- Covers the electronics of a palm-sized quadcopter and is its most visible surface. It comes off by hand for repairs.
- Datum: floor under the aircraft's centre, y forward, mm.
- Hangs on two 1.7 pegs along x at y 0, z 21, ending at x ±16.6. Round each peg's root is a barb 2.8 wide, out to x ±14.65, with its flat underside at z 20.1 and a ramp above.
- Body inside: x ±13.9, y -19.5 to 18, top z 24.8.
- Tallest part on the circuit board: z 29.8, near the centre.
- Four arms leave at 45°. Their tops are 4.6 wide, at z 24.3 where they are 20 from the centre, falling 15° outward. Each side leans out 8° downward. Flares with their tops at z 22 join the arms to the body's front and rear walls.
- Below the body, the battery tray's ends reach out to x ±15 between y ±11.6, with their tops at z 17.
- At the rear, a 10 wide board tail with switch and charging socket, z 20.4 to 27.8, must stay reachable.
- Propeller blades sweep above z 41.5.
- Dry rooms; 100,000 a year.

A visible shell that must flex to come off suits ABS, injection moulded in a polished cavity. The wall is 1.05 mm so that the plastic fills it. The crown stands at z 34.5, which leaves more than 3 mm over the tallest connector and about 7 mm under the blades.

The sides reach down to z 17.2 as skirts, past the pegs. Each skirt has a slot that leads its peg in, narrowing to 1.9 mm, and a 3 mm wide keyhole above. Pushed down, the skirts spread about 0.6 mm a side over the barbs, then spring back with the edges beside the slot caught underneath. The keyholes face sideways, so they cost the mould two slides.

Gaps with 0.2 mm of play let the arms out. A notch 10.6 mm wide at the tail leaves the switch and socket open.

The part in build123d (millimetres):

```python
"""Canopy."""

from functools import cache
from math import atan2, cos, hypot, radians, sin, sqrt, tan
from build123d import *

MOTOR_PITCH = 64
REACH = MOTOR_PITCH / sqrt(2)
CORNERS = {"front right": 45, "front left": 135, "rear left": 225, "rear right": 315}
HEIGHT = 47.5
DRAFT = 1
PLAY = 0.2  # between mouldings that latch or trap one another
ARM_ROOT = 17  # from the middle
ARM_TOP_AT_POD, ARM_FALL = 17.5, 15
ARM_TOP_W, ARM_LEAN, ARM_EDGE = 4.6, 8, 1.1
BODY_PLAN = [(9.5, 18), (13.9, 13), (13.9, -13), (10, -19.5)]  # right half, front to rear
PEG_D = 1.7
PEG_Z = 21
BARB_W = 2.8
BARB_Z = (20.1, 21.9)
CANOPY_WALL = 1.05
CANOPY_PLAN = [(7.5, 22.5, 6), (15.2, 17.5, 5), (15.2, -19.5, 14), (8.4, -28.2, 4)]  # right half: corner and its radius
CANOPY_ROWS = [  # y, half width of the middle panel, heights of its crown and its edge, height of the shoulder at SHOULDER_X
    (-30, 9, 21.8, 20.2, 11), (-24, 9.6, 28.2, 26.8, 17.3), (-18, 9.4, 31.3, 30.1, 22), (-12, 8.3, 33.2, 32.2, 24.6),
    (-6, 7.3, 34.3, 33.6, 25.7), (0, 7, 34.8, 34.1, 26.3), (6, 7.1, 34.5, 33.8, 26.3), (12, 7.6, 33.5, 32.8, 25.3),
    (18, 8.2, 30, 29.2, 21.8), (24, 8.5, 24, 23, 15.5)]
SHOULDER_X, SHOULDER_BULGE, SHOULDER_R = 16, 1, 2
CANOPY_RIM, SKIRT_BOTTOM = 22.2, 17.2
SKIRT_EDGE = [(10, 18.8), (10.8, 23.2), (14, 23.2), (14, CANOPY_RIM)]  # y and z of its end, beside an arm
BROW_Y, BROW_L, BROW_W, BROW_H = 13.4, 7, 16.4, 0.3
PANEL_SINK = 0.3  # the middle panel lies below the side bands, from the brow to the tail
TAIL_NOTCH_Y, TAIL_NOTCH_W = -21.4, 10.6
KEYHOLE_D, KEYHOLE_NECK, KEYHOLE_MOUTH = BARB_W + PLAY, PEG_D + PLAY, 3.4


def both_sides(half):
    """A whole outline from its right half."""
    return [(x, y) for x, y, *_ in half] + [(-x, y) for x, y, *_ in reversed(half)]


def corner(angle):
    """The place of an arm's own coordinates."""
    return Rot(0, 0, angle) * Pos(REACH, 0, 0)


def arm_top(x):
    return ARM_TOP_AT_POD - x * tan(radians(ARM_FALL))


@cache
def arm_bar(grow, start, end):
    """An arm's sloping bar from x = start to end, larger all round by grow, and running far down."""
    depth, half, top = 10, ARM_TOP_W / 2 + grow, arm_top(start) + grow / cos(radians(ARM_FALL))
    flare = half + (depth + grow) * tan(radians(ARM_LEAN)) - grow * tan(radians(ARM_LEAN))
    half -= grow * tan(radians(ARM_LEAN))
    with BuildPart() as bar:
        with BuildSketch(Plane.YZ.offset(start)) as section:
            Polygon((-flare, top - depth), (flare, top - depth), (half, top), (-half, top), align=None)
            fillet(section.vertices().group_by(Axis.Y)[-1], max(ARM_EDGE + grow, 0.2))
        extrude(amount=(end - start) / cos(radians(ARM_FALL)), dir=(cos(radians(ARM_FALL)), 0, -sin(radians(ARM_FALL))))
    return bar.part


@cache
def canopy_roof(wall=0):
    """All that lies under the canopy's top, or under its inner face."""
    rows = CANOPY_ROWS
    with BuildPart() as roof:
        for k, (y, panel, crown, edge, shoulder) in enumerate(rows):
            a, b = rows[max(k - 1, 0)], rows[min(k + 1, len(rows) - 1)]
            fall = 1.25 * (b[3] - a[3]) / (b[0] - a[0])  # the steep ends keep their wall
            lean = atan2(edge - shoulder, SHOULDER_X - panel)
            middle = ((panel + SHOULDER_X) / 2 + SHOULDER_BULGE * sin(lean), (edge + shoulder) / 2 + SHOULDER_BULGE * cos(lean))
            down, sunk = wall * hypot(1, fall), PANEL_SINK if wall else 0
            inward = [Vector(-0.3 * wall, -down - sunk), Vector(-wall * sin(lean), -down * cos(lean)) * hypot(1, fall * cos(lean)), Vector(-wall, -down * 0.5)]
            arc = [Vector(p) + v for p, v in zip(((panel, edge), middle, (SHOULDER_X, shoulder)), inward)]
            other = [Vector(-p.X, p.Y) for p in arc]
            with BuildSketch(Plane.XZ.offset(-y)):
                with BuildLine():
                    Spline(*other[::-1], (0, crown - down - sunk), *arc)
                    Polyline(arc[2], (arc[2].X, 5), (other[2].X, 5), other[2])
                make_face()
        loft()
    return roof.part


@cache
def canopy_prism(wall=0):
    """The canopy's outline seen from above, with its draft."""
    with BuildPart() as prism:
        with BuildSketch(Plane.XY.offset(SKIRT_BOTTOM - 1 - wall)) as plan:
            Polygon(*both_sides(CANOPY_PLAN)[::-1], align=None)
            for x, y, radius in CANOPY_PLAN:
                fillet([v for v in plan.vertices() if hypot(abs(v.X) - x, v.Y - y) < 0.01], radius)
            if wall:
                offset(amount=-wall)
        extrude(amount=22, taper=0.7)
    return prism.part


@cache
def canopy_brow():
    """The raised panel over the nose."""
    with BuildPart() as brow:
        with Locations((0, 0, BROW_H)):
            add(canopy_roof())
        with BuildSketch(Plane.XY.offset(CANOPY_RIM)):
            with Locations((0, BROW_Y)):
                RectangleRounded(BROW_W, BROW_L, 1, align=(Align.CENTER, Align.MIN))
        extrude(amount=HEIGHT, mode=Mode.INTERSECT)
    return brow.part


@cache
def canopy_panel():
    """What is sunk between the side bands."""
    edge = [(panel, y) for y, panel, *_ in CANOPY_ROWS]
    with BuildPart() as sunk:
        with BuildSketch(Plane.XY.offset(CANOPY_RIM)):
            with BuildLine():
                right, left = Spline(*edge), Spline(*[(-x, y) for x, y in edge])
                Line(right @ 0, left @ 0)
                Line(right @ 1, left @ 1)
            make_face()
            with Locations((0, BROW_Y + 0.4)):
                Rectangle(REACH, REACH - 2, align=(Align.CENTER, Align.MAX), mode=Mode.INTERSECT)
        extrude(amount=HEIGHT - CANOPY_RIM, dir=(0, 0, 1))
        with Locations((0, 0, -PANEL_SINK)):
            add(canopy_roof(), mode=Mode.SUBTRACT)
    return sunk.part


@cache
def canopy_body(wall=0):
    with BuildPart() as body:
        add(canopy_roof(wall))
        add(canopy_prism(wall), mode=Mode.INTERSECT)
        fillet(body.faces().sort_by(Axis.Z)[-1].edges(), SHOULDER_R - wall)
        if not wall:
            add(canopy_brow())
            add(canopy_panel(), mode=Mode.SUBTRACT)
    return body.part


@cache
def canopy_underside():
    """All that lies under the canopy's rim, with the gaps for the arms."""
    with BuildPart() as under:
        with BuildSketch(Plane.YZ):
            with BuildLine():
                outline = Polyline(*both_sides([*SKIRT_EDGE, (REACH, CANOPY_RIM), (REACH, 0)]))
                ThreePointArc(outline @ 1, (0, SKIRT_BOTTOM), outline @ 0)
            make_face()
        extrude(amount=REACH, both=True)
        with Locations(*map(corner, CORNERS.values())):
            add(arm_bar(PLAY, ARM_ROOT - REACH - 1, -18))
    return under.part


@cache
def keyholes(depth=3):
    with BuildPart() as holes:
        with BuildSketch(Plane.YZ.offset(BODY_PLAN[1][0] - 0.5)):
            with BuildLine():
                half, ledge = KEYHOLE_D / 2, BARB_Z[0] - 0.05
                Polyline((-half, PEG_Z), (-half, ledge), (half, ledge), (half, PEG_Z))
                ThreePointArc((half, PEG_Z), (0, PEG_Z + half), (-half, PEG_Z))
            make_face()
            Polygon(*both_sides([(KEYHOLE_MOUTH / 2, SKIRT_BOTTOM - 0.5), (KEYHOLE_NECK / 2, PEG_Z - 1.8), (KEYHOLE_NECK / 2, PEG_Z)]), align=None)
        extrude(amount=depth)
        mirror(about=Plane.YZ)
    return holes.part


@cache
def tail_notch():
    with BuildPart() as notch:
        with BuildSketch(Plane.XY.offset(CANOPY_RIM - 1)):
            with Locations((0, TAIL_NOTCH_Y)):
                RectangleRounded(TAIL_NOTCH_W, 12, 0.8, align=(Align.CENTER, Align.MAX))
        extrude(amount=14, taper=-DRAFT)
    return notch.part


@cache
def make_canopy():
    with BuildPart() as canopy:
        add(canopy_body())
        add(canopy_body(CANOPY_WALL), mode=Mode.SUBTRACT)
        add(canopy_underside(), mode=Mode.SUBTRACT)
        add(tail_notch(), mode=Mode.SUBTRACT)
        add(keyholes(), mode=Mode.SUBTRACT)
    return canopy.part


result = make_canopy()
```
